This shaft runs right through a gearbox and drives a coupling at both ends. Zero is the middle of the box, with plus to the left.

A gear of 36 H6 bore sits from +33 to +56, on a square-ended 10 x 8 x 22 key from +33.5 to +55.5. Bearing cones of 35 bore and 17 width have their inner faces at +56 and -56; the left one must bear on the gear. Outside each cone a ring of 35 bore fills 73 to 87, and the customer's hub must stop against that ring. The ends are 32 j6, finish at 137 each way, and take 10 x 8 x 45 round-ended keys and an M12 screw. Another shaft's tip points at this one and stops 24 from its axis.

Allow for 160 Nm, taken off at either end, and 2,500 N sideways at 112. Annual need: 600.

Since everything slides on from the ends, the diameters must fall outwards: 45 in the middle, 36.015 for the gear, 35.02 under the cones and rings, 32 at the ends. The 45 is the bar's own size, and it passes the other shaft's tip with 1.5 to spare. The steel is C45, quenched and tempered, turned, with the fits ground.

Two steps are set back by 0.5 on purpose. The journal starts at 55.5, so the left cone stops on the gear and not on the shaft's step. It ends at 86.5, so a hub stops on the ring.

The gear's keyway is 32 long with round ends, which lets the square key bear over all its 22 mm: 8.9 kN on 22 x 3 is 135 MPa. At the ends, the 27 mm circle left beside the keyway, less the M12 hole, carries 160 Nm at about 43 MPa of shear.

The model, in CadQuery:

```python
"""Output shaft."""

from math import radians, tan
import cadquery as cq

BEARING_BORE = 35
OUTPUT_CONE = 56
CONE_FIT = 0.02
END_D = 32
END_L = 50
OUTPUT_END = 137
END_THREAD = (12, 1.75, 32, 37)
CENTRE_D = 16
JOURNAL_D, COLLAR_D = BEARING_BORE + CONE_FIT, 45  # m6 under the cones and the sleeves
SLEEVE_END = OUTPUT_END - END_L
OUTPUT_STEP, JOURNAL_END = OUTPUT_CONE - 0.5, SLEEVE_END - 0.5  # set back, so that the gear bears on its cone and a hub on the sleeve
RELIEF_W, RELIEF = 2, 0.3  # where the grinding wheel runs out
KEY_W = 10
KEY_SEAT = 5
KEYWAY_W, KEYWAY_R = KEY_W - 0.02, 0.5  # P9 in the shafts; rounded corners in shafts and hubs
END_KEY_L, GEAR_KEY_L, GEAR_KEY_Z = 45, 22, 44.5  # the gear keys have square ends and bear over their whole length
GEAR_FRONT = 33
OUTPUT_BORE = 36
GEAR_FIT = 0.015
OUTPUT_KEYWAYS = [(GEAR_KEY_L + KEY_W, GEAR_KEY_Z, OUTPUT_BORE), *[(END_KEY_L, side * (OUTPUT_END - END_L / 2), END_D) for side in (1, -1)]]


def revolved(*corners):
    """A round body from the (diameter, z) corners of its section."""
    return cq.Workplane("XZ").polyline([(d / 2, z) for d, z in corners]).close().revolve(360, (0, 0), (0, 1))


def tapped_hole(d, pitch, tapped, drilled, mouth, angle):
    """A countersunk blind thread below z = 0, ending in the drill's point."""
    core = round(d - pitch, 1)
    return revolved((0, 0), (mouth, 0), (d, (d - mouth) / 2 / tan(radians(angle / 2))), (d, -tapped), (core, -tapped),
                    (core, -drilled), (0, -drilled - core / 2 / tan(radians(70))))


seat, groove = OUTPUT_BORE + GEAR_FIT, JOURNAL_D - 2 * RELIEF
end = [(JOURNAL_D, JOURNAL_END), (END_D, JOURNAL_END), (END_D, OUTPUT_END), (0, OUTPUT_END)]
plain_half = [(COLLAR_D, OUTPUT_CONE), (groove, OUTPUT_CONE), (groove, OUTPUT_CONE + RELIEF_W), (JOURNAL_D, OUTPUT_CONE + RELIEF_W), *end]
gear_half = [(COLLAR_D, GEAR_FRONT), (seat, GEAR_FRONT), (seat, OUTPUT_STEP - 1), (JOURNAL_D, OUTPUT_STEP), *end]
corners = [(d, -z) for d, z in reversed(plain_half)] + gear_half

shaft = (
    revolved(*corners)
    .faces("<Z or >Z").edges().chamfer(1)
    .edges(cq.selectors.RadiusNthSelector(-1)).chamfer(0.5)
    .edges("%CIRCLE")
    .filter(lambda e: abs(abs(e.Center().z) - JOURNAL_END) < 0.01 and e.radius() > END_D / 2 + 0.1)
    .chamfer(0.5)
)

for length, z, d in OUTPUT_KEYWAYS:
    keyway = (
        cq.Workplane("YZ", origin=(d / 2 - KEY_SEAT, 0, z))
        .slot2D(length, KEYWAY_W, 90)
        .extrude(COLLAR_D / 2)
        .edges("<X").fillet(KEYWAY_R)
    )
    shaft = shaft.cut(keyway)

thread = tapped_hole(*END_THREAD, CENTRE_D, 60).translate((0, 0, OUTPUT_END))
result = shaft.cut(thread).cut(thread.mirror("XY"))
```
